This is the fixed half of the joint on which a drone's rotor arm folds. Let x run outward along the arm from the joint face, y towards the hinge side, z along the hinge pin. The body offers a flat pad at x = -40 with M5 threads at y ±16, z ±32. The arm's 54 mm round face closes against x = 0. Its knuckle, 30 mm wide over the bushes, turns on an 8 mm pin at (0, 37) through 134 degrees; folded, a flat on the arm must come to rest at x = -11, just beyond y = 44. A latch lever 25 mm wide swings on a 6 mm pin at (-13, -35), and its spring leans on this part. The arm's leads pass through the middle in a rubber bush, 34 mm across and 5 mm long. Rotor lift is 130 N along z, 658 mm out. Outdoors, wet; 80,000 a year.

Lift puts 130 N × 0.658 m = 86 N m on the joint face. Across its 27 mm radius that is 3.2 kN, about half on each pin. Pin lugs, stop, cable way and flange belong in one piece, and at 80,000 a year that is a die casting in A380.

The body is a slightly tapered tube with a wall of about 4 mm, standing on a 5 mm flange. Its front wall has a 32 mm hole that grips the bush. The fork's lugs are 7.3 mm thick, so the pin bears on them at only about 14 MPa. Their cheeks are milled to leave 0.1 mm each side of the knuckle, because cast faces would be too loose. Both pin holes are reamed in line: 8.05 mm for the turning pin, 5.97 mm to grip the latch pin.

A rib between the lugs stops the folded arm. At the flange, the moment pulls each of the two loaded M5 screws with about 640 N.

The model, in FreeCAD:

```python
"""Hinge base."""

import math
import FreeCAD as App
import Part
from FreeCAD import Vector

DRAFT = 1.5
M5_CLEAR = 5.5
BASE_L = 40
BASE_FLANGE = 5
HINGE_D = 54
HINGE_BORE = 32
BASE_BOLTS = [(y, z) for y in (-16, 16) for z in (-32, 32)]
PIN_Y = 37
PIN_D = 8
KNUCKLE_R = 11
LUG_IN = 15.1
LUG_OUT = 22.4
LUG_CUTTER, LUG_CUT_X, LUG_CUT_Y = 8, -12, 29.5
LATCH_PIVOT = (-13, -35)
LATCH_PIN = 6
RUNNING = 0.05
LEVER_W = 25
PRESS = 0.03


def sin(angle):
    return math.sin(math.radians(angle))


def cos(angle):
    return math.cos(math.radians(angle))


def tan(angle):
    return math.tan(math.radians(angle))


SIDES = (1, -1)


def outline(*corners):
    """A face in XY through corners (x, y)."""
    points = [Vector(x, y, 0) for x, y in corners]
    return Part.Face(Part.makePolygon(points + points[:1]))


def rounded(corners, x, inset=0):
    """A wire across X through anticlockwise corners (y, z, radius), moved inward by inset."""
    points = [Vector(x, y, z) for y, z, radius in corners]
    arcs = []
    for i, point in enumerate(points):
        radius = corners[i][2]
        before = (point - points[i - 1]).normalize().cross(Vector(1, 0, 0))
        after = (points[(i + 1) % len(points)] - point).normalize().cross(Vector(1, 0, 0))
        centre = point - (before + after) * (radius / (1 + before.dot(after)))
        middle = (before + after).normalize()
        arcs.append([centre + normal * (radius - inset) for normal in (before, middle, after)])
    edges = []
    for i, arc in enumerate(arcs):
        edges.append(Part.Arc(*arc).toShape())
        edges.append(Part.LineSegment(arc[2], arcs[(i + 1) % len(arcs)][0]).toShape())
    return Part.Wire(edges)


def pad(corners, x0, x1, draft):
    """A rounded block from x0 to x1, which narrows toward x1."""
    less = abs(x1 - x0) * tan(draft)
    return Part.makeLoft([rounded(corners, x0), rounded(corners, x1, less)], True, True)


def post(d, x0, x1, draft=0, at=(0, 0)):
    """A round post along X of diameter d at x0, narrowing toward x1."""
    height = abs(x1 - x0)
    direction = Vector(1 if x1 > x0 else -1, 0, 0)
    return Part.makeCone(d / 2, d / 2 - height * tan(draft), height, Vector(x0, *at), direction)


def lug(profile, z0, z1, root, tip, draft=DRAFT):
    """A plate of that profile between z0 and z1 at x = root, which thins toward x = tip."""
    low, high = sorted((z0, z1))
    less = (tip - root) * tan(draft)
    section = [
        Vector(root, -100, low),
        Vector(tip, -100, low + less),
        Vector(tip, -100, high - less),
        Vector(root, -100, high),
    ]
    wedge = Part.Face(Part.makePolygon(section + section[:1])).extrude(Vector(0, 200, 0))
    plate = profile.translated(Vector(0, 0, -30)).extrude(Vector(0, 0, 60))
    return plate.common(wedge)


def eye(x, y, r, up, foot, neck, back):
    """A face from foot to back around an eye at (x, y), whose neck side stands at x = neck."""
    start = Vector(neck[0], y - up * math.sqrt(r**2 - (neck[0] - x) ** 2), 0)
    end = Vector(x + r * sin(2), y + up * r * cos(2), 0)
    foot, neck, back = Vector(*foot, 0), Vector(*neck, 0), Vector(*back, 0)
    return Part.Face(Part.Wire([
        Part.LineSegment(foot, neck).toShape(),
        Part.LineSegment(neck, start).toShape(),
        Part.Arc(start, Vector(x + r, y, 0), end).toShape(),
        Part.LineSegment(end, back).toShape(),
        Part.LineSegment(back, foot).toShape(),
    ]))


def hinge_base_casting():
    root, (x, y) = BASE_FLANGE - BASE_L, LATCH_PIVOT
    fork = eye(0, PIN_Y, KNUCKLE_R, 1, (root, 16), (-0.5, 17), (root, PIN_Y + KNUCKLE_R + 1.3))
    ear = eye(x, y, 7, -1, (root, -18), (x + 6, -18), (root, y - 7.9))
    stop = outline((root, 26), (-KNUCKLE_R - 1, 26), (-KNUCKLE_R - 1, PIN_Y + 4), (-KNUCKLE_R, PIN_Y + 7), (-KNUCKLE_R, 48.6), (root, 49.5))  # for the folded arm

    flange = [(50, -28, 3), (50, 28, 3), (21, 39, 8), (-21, 39, 8), (-43.5, 20, 3), (-43.5, -20, 3), (-21, -39, 8), (21, -39, 8)]
    base = pad(flange, -BASE_L, root, 2)
    solids = [post(HINGE_D, 0, root, -DRAFT)]
    for side in SIDES:
        solids.append(lug(fork, side * (LUG_IN - 1.1), side * (LUG_OUT + 1.1), root, KNUCKLE_R + 1, 1))
        solids.append(lug(ear, side * (LEVER_W / 2 + 0.2), side * (LEVER_W / 2 + 6.5), root, 0))
    base = base.fuse(solids).removeSplitter()

    room = outline((-9, 27.5), (-5, 25.9), (0, 25.7), (0, 27.5))  # room for the knuckle
    base = base.cut(room.translated(Vector(0, 0, -9)).extrude(Vector(0, 0, 18)))
    for side in SIDES:
        y, z = 31.5, side * (LUG_IN + LUG_OUT) / 2
        pocket = [(y + a * 25 / 2, z + b * 4.6 / 2, 1.6) for a, b in ((-1, -1), (1, -1), (1, 1), (-1, 1))]
        base = base.cut(pad(pocket, -BASE_L, -25, 2.5))
    base = base.fuse(lug(stop, -2.8, 2.8, root, 0)).removeSplitter()

    for bolt in BASE_BOLTS:
        base = base.cut(post(M5_CLEAR, root, -BASE_L, -3, bolt))
    base = base.cut(post(HINGE_D - 6, -BASE_L, -BASE_FLANGE, 2))
    base = base.cut(post(HINGE_BORE, 0, -BASE_FLANGE, -3))
    return base.removeSplitter()


LUG_PASSES = [side * z for side in SIDES for z in (LUG_IN - LUG_CUTTER / 2, LUG_OUT + LUG_CUTTER / 2)]

base = hinge_base_casting()
for z in LUG_PASSES:  # milled cheeks of the fork
    r = LUG_CUTTER / 2
    near, far = LUG_CUT_Y, LUG_CUT_Y + 30
    slot = Part.Wire([
        Part.LineSegment(Vector(LUG_CUT_X, near, z - r), Vector(LUG_CUT_X, far, z - r)).toShape(),
        Part.Arc(Vector(LUG_CUT_X, far, z - r), Vector(LUG_CUT_X, far + r, z), Vector(LUG_CUT_X, far, z + r)).toShape(),
        Part.LineSegment(Vector(LUG_CUT_X, far, z + r), Vector(LUG_CUT_X, near, z + r)).toShape(),
        Part.Arc(Vector(LUG_CUT_X, near, z + r), Vector(LUG_CUT_X, near - r, z), Vector(LUG_CUT_X, near, z - r)).toShape(),
    ])
    base = base.cut(Part.Face(slot).extrude(Vector(30, 0, 0)))
    base = base.cut(Part.makeBox(KNUCKLE_R + 1 - 0.2, 40, LUG_CUTTER, Vector(0.2, PIN_Y - 20, z - r)))
base = base.cut(Part.makeCylinder((PIN_D + RUNNING) / 2, 60, Vector(0, PIN_Y, -30)))
base = base.cut(Part.makeCylinder((LATCH_PIN - PRESS) / 2, 44, Vector(*LATCH_PIVOT, -22)))

result = base.removeSplitter()
Part.show(result)
```
